- Keeps a sliding drawer shut until a finger presses it free.
- Datum: y = 0 at the centre of a fixed nut, rear is +y; z = 0 under the housing; x measured outward from the drawer's left side.
- The housing's wall is at x 6.0 and its front tip at y -5. The nut, 5.5 mm across flats and 2.4 thick, stands inward from the wall at z 10.5.
- The drawer's side is flat from y 43 to 65, z 5 to 15, with two holes for 3 mm rivets at y 49 and 59, z 10.
- The drawer pulls out toward -y and may sit 0.5 mm low or 1.5 mm high.
- It must snap in by itself on closing, hold against a 30 N pull and release with under 10 N.
- Dry room, several openings a week. 5,000 a year.

With 6 mm between drawer and wall there is room for a leaf but not for a separate spring and bolt. So one strip of 0.61 mm stainless 301 is spring, ramp, pawl and push-button. It is blanked, bent and tumbled.

From y 43 forward the leaf slopes outward until it touches the wall's tip. On closing, the nut rides along this slope, presses the leaf in and drops into an 8 mm notch. The notch's rear edge overlaps the nut by about 1.4 mm. Below the notch a 2.9 mm strip carries on to the finger tip at y -15. It passes 1.9 mm under the nut's corner, which covers a drawer that sits high.

Pressed in, the leaf bears on the drawer's side at y 43. Over the free 58 mm the stiffness at the tip is 3EI/L³ = 0.58 N/mm, so even 6 mm of bending costs about 3.5 N. Pulled while latched, the leaf is in compression. Over 45 mm with one end free it buckles at about 46 N, above the 30 asked.

The model, in CadQuery:

```python
"""Drawer latch.

y and z are as in the brief, but x = 0 is the drawer's middle: its left side is at x = -216, and outward is -x.
"""

import math

import cadquery as cq

WIDTH = 447
HEIGHT = 43.7
SHEET_T = 1.52
INSIDE = WIDTH / 2 - SHEET_T
PLAY = 0.5
DRAWER_SIDE = 216
STOP_Y = 0
ARM_TIP = -5
RACK_W = 482.6
LEAF_T, LEAF_R, LEAF_END, LEAF_ROOT, LEAF_TIP, LEAF_ZS, LEAF_CORNER = 0.61, 2.5, 64, 43, -15, (2.5, 13), 3
LEAF_SLOPE = (INSIDE - DRAWER_SIDE - LEAF_T) / (LEAF_ROOT - ARM_TIP)  # shut, it just touches the front tip of the housing's wall
NOTCH_L = 8
NOTCH_LOW = 5.4
RIVET_YS = (49, 59)
RIVET_Z = 10
RIVET_HOLE = 3.1


def leaf_x(y):
    """The middle of the drawer latch at y."""
    return -DRAWER_SIDE - LEAF_T / 2 - LEAF_SLOPE * max(0, LEAF_ROOT - y)


def leaf_side(d):
    """One side of the bent sheet, at d from its middle, in x and y."""
    angle = math.atan(LEAF_SLOPE)
    end = LEAF_TIP - 1
    return [
        (leaf_x(LEAF_END) + d, LEAF_END),
        (leaf_x(LEAF_ROOT) + d, LEAF_ROOT - d * math.tan(angle / 2)),
        (leaf_x(end) + d / math.cos(angle), end),
    ]


# the bent sheet
inner, outer = leaf_side(-LEAF_T / 2), leaf_side(LEAF_T / 2)
sheet = (
    cq.Workplane("XY")
    .polyline(inner + outer[::-1])
    .close()
    .extrude(HEIGHT)
    .edges(cq.selectors.NearestToPointSelector((*inner[1], HEIGHT / 2)))
    .fillet(LEAF_R)
    .edges(cq.selectors.NearestToPointSelector((*outer[1], HEIGHT / 2)))
    .fillet(LEAF_R + LEAF_T)
)

# the drawer latch from the side, in y and z
low, top = LEAF_ZS
notch = (
    cq.Workplane("YZ")
    .moveTo(STOP_Y - NOTCH_L / 2, NOTCH_LOW)
    .rect(NOTCH_L, top - NOTCH_LOW, centered=False)
    .extrude(-RACK_W)
    .edges("|X and <Z")
    .fillet(PLAY)
)
rivets = (
    cq.Workplane("YZ")
    .pushPoints([(y, RIVET_Z) for y in RIVET_YS])
    .circle(RIVET_HOLE / 2)
    .extrude(-RACK_W)
)
outline = (
    cq.Workplane("YZ")
    .moveTo(LEAF_TIP, low)
    .rect(LEAF_END - LEAF_TIP, top - low, centered=False)
    .extrude(-RACK_W)
    .edges("|X and <Y")
    .fillet(LEAF_CORNER)
    .cut(notch)
    .cut(rivets)
)

result = sheet.intersect(outline)
```
